- Passes the force of a setting spring to a thin metal diaphragm in a gas regulator, and moves with it: 0.3 mm up, 0.75 down.
- Datum: the diaphragm's top face. It is flat within 26 mm diameter; outside that an arch rises 1.1 mm.
- Guide: a 34 mm bore from 1.85 to 7.15, ending in a shoulder with a 30 mm bore. The shoulder must stop the plate after its 0.3 rise.
- Spring: 26 outside, 17 inside, standing at 6.85, up to 1,100 N.
- Damping: an O-ring, 31 x 1.5, centred at 4.45, must rub the guide bore lightly.
- The space under the plate must stay at atmospheric pressure.
- Dry air, no process gas. 4,000 a year.

No process gas reaches this plate, so free-cutting 303 stainless is clean enough, turned from bar.

A 28 mm pad, 2 mm high, presses on the diaphragm. Its 1 mm edge radius leaves a flat of 26 mm, so it lets go of the foil where the arch begins. The pad also lifts the wider guide above the arch.

The guide is 33.8 mm in the 34 mm bore, 0.1 mm a side. Its top lies at 6.85, which leaves the 0.3 mm of rise below the shoulder. A groove, 31.4 mm at its floor, squeezes the 1.5 mm ring by 0.2 mm: enough to drag, not to hold.

That ring would trap air beneath the plate. A 1.5 mm bleed hole, 14 mm off the axis, lets it out past the pad; it lies just outside the spring and inside the groove. A 16.5 mm pilot, 5 mm high, centres the spring.

The part in FreeCAD (millimetres):

```python
"""Diaphragm plate."""

import FreeCAD as App
import Part
from FreeCAD import Vector

SEAL_Z = 47
FOIL = 0.15
PLATE_D, PLATE_Z, PAD_D, PAD_H = 33.8, 54, 28, 2
BLEED_D, BLEED_X, BLEED_L = 1.5, 14, 5.2  # vents the diaphragm's back past the damper ring
PILOT_D, PILOT_H = 16.5, 5  # centres the range spring
DAMPER_Z = 51.6
GROOVE_D = 31.4
GROOVE_W = 2.2
BONNET_Z = SEAL_Z + FOIL


def rod(d, low, high, x=0):
    return Part.makeCylinder(d / 2, high - low, Vector(x, 0, low))


def rims(piece, *places):
    """The round edges at each (diameter, height)."""
    circles = [e for e in piece.Edges if isinstance(e.Curve, Part.Circle)]
    return [
        e for e in circles for d, z in places
        if abs(e.Curve.Radius - d / 2) + (e.Curve.Center - Vector(0, 0, z)).Length < 0.001
    ]


top, groove = PLATE_Z - BONNET_Z, DAMPER_Z - BONNET_Z
plate = rod(PAD_D, 0, PAD_H).multiFuse([
    rod(PLATE_D, PAD_H, groove - GROOVE_W / 2),
    rod(GROOVE_D, PAD_H, top),
    rod(PLATE_D, groove + GROOVE_W / 2, top),
    rod(PILOT_D, top, top + PILOT_H),
]).removeSplitter()
plate = plate.makeFillet(1, rims(plate, (PAD_D, 0)))
plate = plate.makeChamfer(0.2, rims(plate, (PLATE_D, PAD_H), (PLATE_D, top)))
plate = plate.makeChamfer(0.8, rims(plate, (PILOT_D, top + PILOT_H)))
plate = plate.cut(rod(BLEED_D, top - BLEED_L, top, BLEED_X))

result = plate
Part.show(result)
```
